An insulating bar moves all the blades of a 1,000 V switch together. Its core is a glass-fibre rod 10 mm in diameter, and this part covers the rod at each outer pole. Measure from the pole's centre, outwards.

- The rod ends at +7 mm and is tapped M3 in its end.
- On the inboard side, the next sleeve on the rod has its face at -27.5 mm.
- Two live blades sit at 2 to 5 mm on each side of the centre, with 14.3 mm holes that this part fills. A 2 mm steel plate between them has the same hole.
- The blades load it with about 150 N in normal closing.
- It must come off with a hand tool, and no metal fastener may stand proud of its end.
- Flame-retardant; 20,000 a year.

It is a closed-ended tube, injection moulded in flame-retardant PBT with 30% glass.

The outside is 14 mm at the pole's centre and narrows by 0.6 degrees both ways. The parting line therefore falls between the blades, where a trace of flash does no harm, and the blades sit on the fullest part.

A 10.2 mm bore runs in from the inboard end and stops on a floor at +7 mm, against the rod's end. The rod thus sets the position, and the inboard end stops 0.1 mm short of the sleeve. The bore also has draft, for the core pin that forms it.

An M3 cap screw goes through the 2.5 mm floor. Its head lies in a 6 mm hole that runs out to +17.5 mm, so with a 3 mm head it sits 5 mm deep. Taking out that screw frees the part.

A chamfer at the bore's mouth helps it onto the rod.

CAD program (FreeCAD, mm):

```python
"""Crossbar end."""

import math
import FreeCAD as App
import Part
from FreeCAD import Vector

PITCH = 80
DRAFT = 0.6
PLAY = 0.2  # the bore on the rod; half as much is left as a gap to the sleeve
FORK_GAP = 3
BAR_D = 14
BAR_L = 195
CORE_D, CORE_L = 10, 174  # a glass-fibre rod carries tube, sleeves and ends
BAR_BORE, BORE_CHAMFER = CORE_D + PLAY, 0.3
SLEEVE_L = 11
TUBE_HALF = (PITCH - FORK_GAP) / 2 - SLEEVE_L - PLAY / 2
END_OUT, END_FLOOR = BAR_L / 2 - PITCH, CORE_L / 2 - PITCH  # from the middle of an outer pole
END_HOLE, M3_HOLE, END_SEAT = 6, 3.4, END_FLOOR + 2.5  # a screw deep in each end lets the crossbar come apart


def drafted(diameter, z, length, bore=False):
    """Makes a round that narrows from z on, or a bore that widens."""
    change = abs(length) * math.tan(math.radians(DRAFT))
    return Part.makeCone(diameter / 2, diameter / 2 + (change if bore else -change), abs(length),
                         Vector(0, 0, z), Vector(0, 0, math.copysign(1, length)))


end = drafted(BAR_D, 0, END_OUT).fuse(drafted(BAR_D, 0, -TUBE_HALF)).removeSplitter()
end = end.makeFillet(0.5, [e for e in end.Edges if e.CenterOfMass.z > END_OUT - 0.001])
end = end.cut(drafted(BAR_BORE, END_FLOOR, -END_FLOOR - TUBE_HALF, bore=True))
end = end.cut(drafted(END_HOLE, END_SEAT, END_OUT - END_SEAT, bore=True))
end = end.cut(Part.makeCylinder(M3_HOLE / 2, TUBE_HALF + END_OUT, Vector(0, 0, -TUBE_HALF)))
end = end.makeChamfer(BORE_CHAMFER, [e for e in end.Edges if e.CenterOfMass.z < -TUBE_HALF + 0.001])

result = end
Part.show(result)
```
